- Joins a prosthetic shin's tube to the foot's pyramid and sets how far the toes turn out.
- Datum: the land round the pyramid's foot, z up.
- Tube: 34 mm outside, 1.5 mm wall, its end at z 15 and chamfered 0.6 mm outside. At most 19 mm of it may be covered.
- Pyramid: four faces leaning 14°, 11 mm high, 16.5 mm across the top, corners at 19.5 mm, on an R22 dome centred at z -18.4.
- Held by four M8 x 12 set screws at z 6.5, 15 N m each, with 5° of tilt any way.
- Clinics turn the tube to set the toes, then fix it with a hexagon key.
- Loads: 160 N m of bending at toe-off and 60 N m the other way on the heel; about 50 N m of twist in a turn on the toes.
- Wet shoes, sweat.
- Yearly number: 1,500.

One M5 x 14 screw, class 10.9, has to stop 50 N m of twist, so the sleeve must close easily and still carry bending. I turn the clamp from stainless 420, temper it to 33 HRC and grind the seat to 34.04 mm. The sleeve is 38 mm outside, a 2 mm wall that bends shut. It uses the full 19 mm of tube.

A 2.5 mm slit runs down the back only. At 10 N m the screw pulls about 9 kN through a lug 23.5 mm from the axis, which I estimate holds 90 N m. The lug's flanks widen into the sleeve.

Below, the clamp is a receiver: a 37 mm rim, a dished seat and a 25 mm bore, which lets the pyramid tilt 5.4° in the worst direction.

The weak spot is the slit's rounded end. I estimate a stress swing of 300 MPa there in each step, and local yielding at first tightening. It needs a cyclic test before release.

The part in FreeCAD (millimetres):

```python
"""Tube clamp."""

import math
import FreeCAD as App
import Part
from FreeCAD import Vector

CLEAR = {2.5: 2.9, 3: 3.4, 4: 4.5, 5: 5.5, 6: 6.6}
LEAD_IN = 0.3
PYRAMID_TOP = 16.5
PYRAMID_H = 11
PYRAMID_LEAN = 14
DOME_R = 22
LAND_R = 12
RECEIVER_BORE, SEAT_R, RECEIVER_TOP = 25, 16, 9.5
SET_D = 8
SET_Z = 6.5
SCALLOP_DEEP = 1.3
OVAL_R = 8
OVAL_Z = 4
DOME_DROP = math.sqrt(DOME_R**2 - LAND_R**2)
MOUTH = math.sqrt(DOME_R**2 - SEAT_R**2) - DOME_DROP
SET_R = PYRAMID_TOP / 2 - (PYRAMID_H - SET_Z) * math.tan(math.radians(PYRAMID_LEAN))
LUG_R, LUG_OUT, LUG_HALF, PINCH_SEAT, SLIT = 5.5, 7, 9, 5, 2.5  # pinch lug and its slit
FIT = 0.04  # added to the tube's diameter for the seat
TUBE_D = 34
TUBE_FROM = 15
CLAMP_FLOOR_R = 0.5
RECEIVER_D = 37
CLAMP_D, CLAMP_NECK_D, CLAMP_NECK_TO, CLAMP_FROM, CLAMP_TOP = 38, 33, 11.5, 13.5, 34
CLAMP_LUG, CLAMP_SLIT, CLAMP_TAPER, CLAMP_FLARE = (23.5, 24), (TUBE_FROM - 2, CLAMP_TOP + 2), 15, 27


def polar(radius, angle):
    return radius * math.cos(math.radians(angle)), radius * math.sin(math.radians(angle))


def about_z(angle):
    return App.Placement(Vector(0, 0, 0), App.Rotation(Vector(0, 0, 1), angle))


TO_RIGHT = App.Rotation(Vector(1, 0, 0), 90)
SET_AXES = [
    about_z(turn) * App.Placement(Vector(SET_R, 0, SET_Z), App.Rotation(Vector(0, 1, 0), 90 + PYRAMID_LEAN))
    for turn in range(0, 360, 90)
]


def turned(*points):
    """A solid revolved about Z from (radius, z) corners; a third number rounds that corner."""
    corners = [Vector(p[0], 0, p[1]) for p in points]
    edges = []
    last = corners[0]  # the first corner is always sharp
    for i in range(1, len(points)):
        corner = corners[i]
        if len(points[i]) > 2:
            radius = points[i][2]
            back = (corners[i - 1] - corner).normalize()
            ahead = (corners[(i + 1) % len(corners)] - corner).normalize()
            half = back.getAngle(ahead) / 2
            start = corner + back * (radius / math.tan(half))
            middle = corner + (back + ahead).normalize() * (radius / math.sin(half) - radius)
            end = corner + ahead * (radius / math.tan(half))
            edges.append(Part.LineSegment(last, start).toShape())
            edges.append(Part.Arc(start, middle, end).toShape())
            last = end
        else:
            edges.append(Part.LineSegment(last, corner).toShape())
            last = corner
    edges.append(Part.LineSegment(last, corners[0]).toShape())
    return Part.Face(Part.Wire(edges)).revolve(Vector(0, 0, 0), Vector(0, 0, 1), 360)


def receiver_cuts():
    """What makes a turned blank a receiver: bore, ball seat and four threads."""
    ball = Part.makeSphere(DOME_R, Vector(0, 0, -DOME_DROP))
    bore = Part.makeCylinder(RECEIVER_BORE / 2, 100, Vector(0, 0, -50))
    threads = [Part.makeCylinder(SET_D / 2, 20).transformed(axis.toMatrix()) for axis in SET_AXES]
    return ball.multiFuse([bore] + threads)


def oval_scallops():
    """The four dished ovals between the set screws."""
    out = App.Placement(Vector(RECEIVER_D / 2 - SCALLOP_DEEP + OVAL_R, 0, OVAL_Z), TO_RIGHT)
    oval = Part.makeCylinder(OVAL_R, 2 * OVAL_R, Vector(0, 0, -OVAL_R))
    return Part.makeCompound([oval.transformed((about_z(turn) * out).toMatrix()) for turn in range(45, 360, 90)])


def lug_plan(radius, flare=0):
    """The lug seen along the clamp's axis; its flanks widen toward the ring."""
    root = radius * math.cos(math.radians(flare)) - LUG_HALF * math.sin(math.radians(flare))
    flank = [(x - radius, y + LUG_HALF) for x, y in (polar(root, flare), polar(-2 * LUG_OUT, flare))]
    points = [Vector(x, y, 0) for x, y in flank] + [Vector(x, -y, 0) for x, y in flank[::-1]]
    return Part.Face(Part.makePolygon(points + points[:1]))


def pinch_lug(radius, z, taper=0, flare=0):
    """The lug of a slit clamp, on the -x side: what is left of a turned collar."""
    root, tip = (LUG_R + (2 - out) * math.tan(math.radians(taper)) for out in (-LUG_R, LUG_OUT))
    collar = turned((radius - LUG_R, z - root), (radius + LUG_OUT, z - tip, LUG_R - 0.5), (radius + LUG_OUT, z + tip, LUG_R - 0.5), (radius - LUG_R, z + root))
    return collar.common(lug_plan(radius, flare).extrude(Vector(0, 0, 2 * z)))


def pinch_cuts(radius, z, slit_from, slit_to):
    """Slit, seat, clearance hole and thread of the M5 pinch screw."""
    half = SLIT / 2
    sides = Part.makePolygon([Vector(0, -half, slit_from), Vector(0, -half, slit_to), Vector(0, half, slit_to), Vector(0, half, slit_from)])
    end = Part.Arc(Vector(0, half, slit_from), Vector(0, 0, slit_from - half), Vector(0, -half, slit_from)).toShape()
    slit = Part.Face(Part.Wire(sides.Edges + [end])).extrude(Vector(-40, 0, 0))
    screw = turned((0, -20), (2.5, -20), (2.5, 0), (CLEAR[5] / 2, 0), (CLEAR[5] / 2, PINCH_SEAT), (4.5, PINCH_SEAT), (4.5, 20), (0, 20))
    return slit.fuse(screw.transformed(App.Placement(Vector(-radius, 0, z), TO_RIGHT).toMatrix()))


# Quenched and tempered to 33 HRC, its seat ground. 10 N m on the pinch screw, 9 kN, hold 90 N m of twist.
# A step, from 60 N m on the heel to 160 on the toe, swings the stress by 80 MPa in the rim and by 300 at the slit's end; the steel bears a swing of 700.
body, neck, sleeve, seat = RECEIVER_D / 2, CLAMP_NECK_D / 2, CLAMP_D / 2, TUBE_D / 2 + FIT / 2
clamp = turned((0, MOUTH), (body, MOUTH, 1.5), (body, RECEIVER_TOP, 1), (neck, RECEIVER_TOP, 0.5), (neck, CLAMP_NECK_TO), (sleeve, CLAMP_FROM, 1), (sleeve, CLAMP_TOP, 1), (0, CLAMP_TOP))
clamp = clamp.fuse(pinch_lug(*CLAMP_LUG, CLAMP_TAPER, CLAMP_FLARE))
tube = turned((0, TUBE_FROM), (seat, TUBE_FROM, CLAMP_FLOOR_R), (seat, CLAMP_TOP - LEAD_IN), (seat + LEAD_IN, CLAMP_TOP), (0, CLAMP_TOP))
clamp = clamp.cut(tube.transformed(about_z(180).toMatrix()))  # the seam of the seat falls in the slit
clamp = clamp.cut(receiver_cuts())
clamp = clamp.cut(oval_scallops())
clamp = clamp.cut(pinch_cuts(*CLAMP_LUG, *CLAMP_SLIT))

result = clamp
Part.show(result)
```
